In a vacuum valve, this fixed part turns the rotation of a steel Tr 11 × 3 stem into lift, and guides the slider that the stem moves. Heights run from the top of the valve's cover. The cover's roof is 5 mm thick with an M20 × 1 hole, and the part is fitted from below. The slider is 13 mm hexagon bar; its upper end sits at −24 mm when shut and must be stopped at −9 mm when open, and it must never turn. A bellows with a Ø19 bore surrounds it from −19.2 mm down, and the disc below rises to −36.1 mm. The knob comes down to 8.8 mm above zero. Sealing takes 480 N and a forced hand 3.1 kN, pushing this part upwards. It works greased, in air, to 150 °C; yearly need 3,000.

One brass piece does both jobs, so thread and guide share an axis. Brass runs well on the steel stem and cuts freely.

The stem's thread is 12 mm long. With its ends chamfered, three full turns carry the closing load: about 134 mm², or 23 MPa at 3.1 kN. A Ø23 collar under the roof takes the upward thrust, so the M20 × 1 thread only holds the nut in place. Closing drags the nut the way it unscrews, with up to 4 N m from a forced hand, so it is tightened to 15 N m by a key in its hexagon, with thread lock.

Below hangs a Ø17.5 sleeve with a hexagon 13.1 mm across flats. It ends at −35.5 mm, 0.6 mm short of the raised disc. When shut, 11.5 mm of the slider is still inside it, 10 mm of that past the lead-in. The sleeve's floor at −9 mm is the open stop. Outside, it has 0.75 mm to the bellows and limits how far that can bow.

The nut is turned and the hexagon broached last. A Ø13.3 pilot bore guides the broach and leaves a grease channel in each flat; a Ø15.3 space at the end takes the chips.

CAD program (build123d, mm):

```python
"""Stem nut, upright. z = 0 is the sleeve's floor, 9 mm below the cover's top.

FLANGE_Z, PLATE_Z, BONNET_Z and NUT_Z count from the valve's bottom face.
"""

from math import radians, tan
from build123d import *

EDGE = 0.3
SLIP = 0.1  # play of the slider's guide
FLANGE_Z = 75
FLANGE_T, PLATE_T, BONNET_T = 5, 5, 10
PLATE_Z = FLANGE_Z + FLANGE_T
BONNET_Z = PLATE_Z + PLATE_T
HOLLOW = 5
THREAD_D = 11
PITCH = 3
FLANK = 15
CREST_GAP = 0.25
PITCH_D, NUT_BORE = THREAD_D - PITCH / 2, THREAD_D - PITCH
STEM_ROOT_D, NUT_ROOT_D = NUT_BORE - 2 * CREST_GAP, THREAD_D + 2 * CREST_GAP
NUT_D, NUT_PROUD = 18.5, 3
NUT_L, NUT_MOUTH, NUT_COLLAR_D, NUT_COLLAR_T = 12, 1.5, 23, 2
MOUNT_D = 20
MOUNT_NECK = 1.5
SLEEVE_D, SLEEVE_L, SLEEVE_BORE, CHIP_ROOM_D, CHIP_ROOM = 17.5, 26.5, 13.3, 15.3, 7
NUT_Z = BONNET_Z + BONNET_T + NUT_PROUD - NUT_L  # floor of the sleeve: the open stop
NUT_SHOULDER = BONNET_Z + HOLLOW - NUT_Z
SLIDER_AF = 13
GUIDE_AF = SLIDER_AF + SLIP


def rings(part, *places):
    """The circular edges round the axis at each (diameter, height)."""
    return [e for e in part.edges().filter_by(GeomType.CIRCLE) for d, z in places
            if abs(2 * e.radius - d) < 0.01 and (e.arc_center - Vector(0, 0, z)).length < 0.01]


def disc(d, z0, z1):
    """A cylinder on the axis, between two heights."""
    with BuildPart() as boss:
        with BuildSketch(Plane.XY.offset(z0)):
            Circle(d / 2)
        extrude(amount=z1 - z0)
    return boss.part


def groove_width(root_d, backlash):
    """Width of a trapezoidal thread's groove at its root."""
    return PITCH / 2 + backlash - abs(root_d - PITCH_D) * tan(radians(FLANK))


def thread_grooves(root_d, open_d, backlash, length):
    """The turns of a right-hand trapezoidal groove, from below z = 0 to past length."""
    root = groove_width(root_d, backlash) / 2
    mouth = root + abs(open_d - root_d) / 2 * tan(radians(FLANK))
    with BuildPart() as turn:
        with BuildLine():
            Helix(PITCH, PITCH, PITCH_D / 2)
        with BuildSketch(Plane.XZ):
            Polygon((root_d / 2, -root), (open_d / 2, -mouth), (open_d / 2, mouth), (root_d / 2, root), align=None)
        sweep(is_frenet=True)
    return [Pos(Z=k * PITCH) * turn.part for k in range(-1, int(length / PITCH + 1.5))]


mount_top = NUT_L - NUT_PROUD
with BuildPart() as nut:
    add(disc(MOUNT_D, NUT_SHOULDER + MOUNT_NECK, mount_top))
    chamfer(rings(nut, (MOUNT_D, mount_top)), (MOUNT_D - NUT_D) / 2)
    add(disc(NUT_D, NUT_SHOULDER, NUT_L))
    add(disc(NUT_COLLAR_D, NUT_SHOULDER - NUT_COLLAR_T, NUT_SHOULDER))  # takes the closing thrust
    add(disc(SLEEVE_D, -SLEEVE_L, NUT_SHOULDER))  # guides slider and bellows
    with BuildSketch():
        RegularPolygon(GUIDE_AF / 2, 6, major_radius=False)
        Circle(SLEEVE_BORE / 2)  # the broach's pilot leaves a grease channel in each flat
    extrude(amount=-SLEEVE_L, mode=Mode.SUBTRACT)
    add(disc(CHIP_ROOM_D, -CHIP_ROOM, 0), mode=Mode.SUBTRACT)
    with BuildSketch(Plane.XY.offset(-SLEEVE_L)):  # leads the slider in
        Circle(CHIP_ROOM_D / 2)
    extrude(amount=NUT_MOUTH, taper=45, mode=Mode.SUBTRACT)
    Hole(NUT_BORE / 2)
    chamfer(rings(nut, (NUT_D, NUT_L), (SLEEVE_D, -SLEEVE_L)), EDGE)
    chamfer(rings(nut, (NUT_BORE, 0), (NUT_BORE, NUT_L)), NUT_MOUTH)
    for groove in thread_grooves(NUT_ROOT_D, STEM_ROOT_D, 0, NUT_L):
        add(groove, mode=Mode.SUBTRACT)

result = nut.part
```
